Hinge post for the lever of a drive tray. Heights are in mm above the tray's underside.

- It turns in two 5.0 holes in 0.7 steel sheet: a floor from 1.1 to 1.8 and a roof from 9.5 to 10.2.
- The lever's two flanges lie outside them, with inner faces at 0.8 and 10.5, less 0.02 of paint each. An M2.5 x 5 countersunk screw through each flange fixes the lever to the post; both must be driven tight. Their heads lie flush outside and come 0.3 through the flanges, where they are still 3.1 across.
- The post sets the lever's height, within 0.1.
- A coil spring with a 6.35 bore when wound surrounds it, from 2.9 upwards.
- Sideways load up to 166 N, from a hard pull on the open lever.
- It goes in before the roof is fitted.
- 50,000 a year.

It is a small round part with a thread, so it comes off an automatic lathe. Brass C360 cuts freely and runs well against plated steel.

The 4.95 journals turn in the 5.0 holes. Between them the body is 6 across and 7.6 long in a space of 7.7, so its shoulders hold the lever's height with 0.1 of float. The overall length is 9.65 against 9.7 between the flanges, and the 0.05 is for the paint.

Tightening the screws would spin the post, so I start from 7 mm hexagon bar and leave 1 mm of it at the lower end of the body for a thin spanner. It ends just below the spring. The M2.5 thread runs right through, which needs one drill and one tap; the two screws leave 1.3 mm between their tips. With the bore taken out, a journal has 14 mm², so 166 N shears it at 12 MPa.

CAD program (FreeCAD, mm):

```python
"""Pivot post. z = 0 is at its middle, 5.65 above the tray's underside."""

import math

import FreeCAD as App
import Part
from FreeCAD import Vector

HEIGHT = 11.3
T = 0.7
LEVER_T = 0.8
PLAY = 0.3  # between the lever and what it closes over
INSIDE = LEVER_T + PLAY
LAND = INSIDE + T  # the face that the drive lies on
ROOF = HEIGHT - INSIDE  # the frame's top face
PIVOT_HOLE = 5
SCREW_D = 2.5
POST_D, POST_L = PIVOT_HOLE - 0.05, HEIGHT - 2 * LEVER_T - 0.05  # its length leaves room for the lever's paint
BODY_D, BODY_L, POST_SINK, POST_CHAMFER = 6, ROOF - T - LAND - 0.1, 0.5, 0.2
HEX_AF, HEX_H = 7, 1  # a spanner holds the post here while the screws are driven

body = Part.makeCylinder(BODY_D / 2, BODY_L, Vector(0, 0, -BODY_L / 2))
hex_r = HEX_AF / 2 / math.cos(math.pi / 6)
corners = [
    Vector(hex_r * math.cos(i * math.pi / 3), hex_r * math.sin(i * math.pi / 3), -BODY_L / 2)
    for i in range(6)
]
hexagon = Part.Face(Part.makePolygon(corners + corners[:1])).extrude(Vector(0, 0, HEX_H))

post = Part.makeCylinder(POST_D / 2, POST_L, Vector(0, 0, -POST_L / 2))
rims = [e for e in post.Edges if isinstance(e.Curve, Part.Circle)]
post = post.makeChamfer(POST_CHAMFER, rims)
post = post.multiFuse([body, hexagon]).removeSplitter()

# screw hole, countersunk at 90 degrees from both ends
sink_r = SCREW_D / 2 + POST_SINK
hole = Part.makeCylinder(SCREW_D / 2, POST_L + 2, Vector(0, 0, -POST_L / 2 - 1))
top_sink = Part.makeCone(sink_r, 0, sink_r, Vector(0, 0, POST_L / 2), Vector(0, 0, -1))
bottom_sink = Part.makeCone(sink_r, 0, sink_r, Vector(0, 0, -POST_L / 2))
post = post.cut(hole).cut(top_sink).cut(bottom_sink).removeSplitter()

result = post
Part.show(result)
```
